On a hand-turned lifting joint, this pin ends the travel less than 1 degree past a quarter turn each way. It stands in a fixed 15 mm steel plate, backed by a tube wall, 60 mm from the axis; the plate can be bored to suit. The turning plate is 6 mm thick, begins 5.2 mm in front of the fixed one, and has a curved slot 13 mm wide whose end centres lie exactly at the quarter turns. Tubes that lie against the turning plate's front face pass over the pin. Allow for 356 N m about the axis. 600 a year.

At 60 mm radius, 356 N m is 5.9 kN on the pin. A 12 mm diameter leaves 0.5 mm to the slot's end, which is 0.5 degrees of overtravel, within the limit.

The pin may not pass the turning plate's front face, 26.2 mm from the back of the fixed plate, or the tubes would hit it. I make it 25.5 mm long: 15 mm in the fixed plate and 10.5 mm proud. The middle of the contact is then about 7.6 mm out, so the pin bends with 45 N m, or 264 MPa. Mild steel would yield, so it is turned from quenched and tempered 42CrMo4, and solid, since a hollow spring pin would give up section.

It is 0.03 mm over its 12 mm hole and stays by press fit. Chamfers of 0.5 mm start it straight, and zinc keeps off rust.

The part in OpenSCAD (millimetres):

```openscad
// Rotation stop pin.

$fn = 96;

LEAD = 0.5; // lead-in chamfer
BAR_FRONT = -101;
ROT_T = 15;
ROT_FACE = BAR_FRONT + ROT_T;
WEAR_T = 5;
END_PLAY = 0.2;
INDEX_X = ROT_FACE + WEAR_T + END_PLAY;
INDEX_T = 6;
INDEX_FACE = INDEX_X + INDEX_T;
STOP_PIN_D = 12;
STOP_PIN_PRESS = 0.03;
STOP_PIN_L = INDEX_FACE - 0.7 - BAR_FRONT;

// A round pin along z, chamfered at both ends.
module pin(d, length, lead) {
    r = d / 2;
    rotate_extrude()
        polygon([
            [0, 0],
            [r - lead, 0],
            [r, lead],
            [r, length - lead],
            [r - lead, length],
            [0, length]
        ]);
}

pin(STOP_PIN_D + STOP_PIN_PRESS, STOP_PIN_L, LEAD);
```
